A 20 t cart needs cross pieces that carry its deck's edge out from a box girder. Measure x outward from the girder's web and z down from the deck's underside. The girder's top flange overhangs the web by 15 mm and is 16 mm thick; beside the drive wheel a bottom flange does the same, ending at z 150. The outer neighbour is a channel 150 high with 75 mm flanges and 9 mm walls, its back at x 430 and its flanges pointing inward. Spread load puts 4.2 kN on each piece. Beside the wheel a bearing pushes up with as much as 46 kN at x 377, through a seat plate whose top is at z 150; seat and deck are both joined to the girder. We need 720 a year.

The plate fills the space between web and channel: 421 mm long, 150 mm high. I cut it from 25 mm S235 by laser, since the outline costs nothing extra and needs no machining before welding. At the girder both corners are sniped by 35 mm, which clears the flanges and their weld seams. At the outer end two notches of 67 x 10 mm let the channel's flanges in with 1 mm to spare.

The snipes leave 80 mm of height at the web. Beside the wheel, deck and seat plate act as flanges and take the bending, so this section carries shear: 46,000 / (80 x 25) = 23 MPa. Elsewhere it bends alone under the spread load: 4.2 kN x 0.22 m gives 0.92 kN m, or 35 MPa.

The part in OpenSCAD (millimetres):

```openscad
// Outrigger. x runs outward from the girder's web, y up from the plate's mid-height,
// 75 mm below the deck's underside, and z through its thickness.

$fn = 96;

DECK_W = 2200;
LIP = 10;
SKIRT_T = 5;
SKIRT_X = DECK_W / 2 - LIP;
FRAME_X = SKIRT_X - SKIRT_T;
PLATE = 25;
SNIPE = 35;
// channel 150 x 75 with an even wall
BEAM_H = 150;
BEAM_W = 75;
BEAM_T = 9;
GIRDER_X = 570;
GIRDER_W = 200;
WEB_INSET = 15;
GIRDER_IN = GIRDER_X - GIRDER_W / 2;
WEB_OUT = GIRDER_IN + GIRDER_W - WEB_INSET;

SIDES = [1, -1];

length = FRAME_X - BEAM_T - WEB_OUT;

// Plate with its two corners at the girder's web sniped
module sniped_plate() {
    polygon([
        [0, -BEAM_H / 2 + SNIPE],
        [SNIPE, -BEAM_H / 2],
        [length, -BEAM_H / 2],
        [length, BEAM_H / 2],
        [SNIPE, BEAM_H / 2],
        [0, BEAM_H / 2 - SNIPE]
    ]);
}

module outrigger() {
    linear_extrude(PLATE)
        difference() {
            sniped_plate();
            // Notches for the channel's flanges
            for (s = SIDES)
                translate([length, s * BEAM_H / 2])
                    square([2 * (BEAM_W - BEAM_T + 1), 2 * (BEAM_T + 1)], center = true);
        }
}

outrigger();
```
